A clamp's jaw swings through 48 degrees on a pin of 34.85 mm, between two painted steel side plates whose inner faces are 48 mm apart. The jaw's bronze bushes have flanges 58 mm across and measure 45 mm over them. Something must fill the gap on each side, so that the flanges don't rub on the plates, and leave about 1 mm of end float in total. It sits in grease, rain and grit, carries only light side load, and drops in from above before the pin goes through. With two at each jaw and two jaws on the machine, we need 100 a year.

The gap is 48 − 45 = 3 mm. Two rings of 1 mm leave the 1 mm of float asked for, so thickness is settled first.

The bore is 35.5 mm, which lets the ring drop into line and pass over the pin without a fit. The outside is 64 mm, 3 mm beyond the bush flange all round, so the flange always runs on the ring and never on its edge.

Paint on a thin rubbing ring would wear off into the grease, and bare carbon steel would rust in the wet. Stainless 304 needs no coating. The ring is laser cut from 1 mm sheet and tumbled, because a burr would score the bronze.

The part in CadQuery (millimetres):

```python
"""Shim."""

import cadquery as cq

PIVOT_D = 35
PIVOT_WASHER_D = 64
RING_PLAY = 0.5
SHIM_T = 1

inside = PIVOT_D + RING_PLAY
outside = PIVOT_WASHER_D
length = SHIM_T

result = cq.Workplane("XY").circle(outside / 2).circle(inside / 2).extrude(length)
```
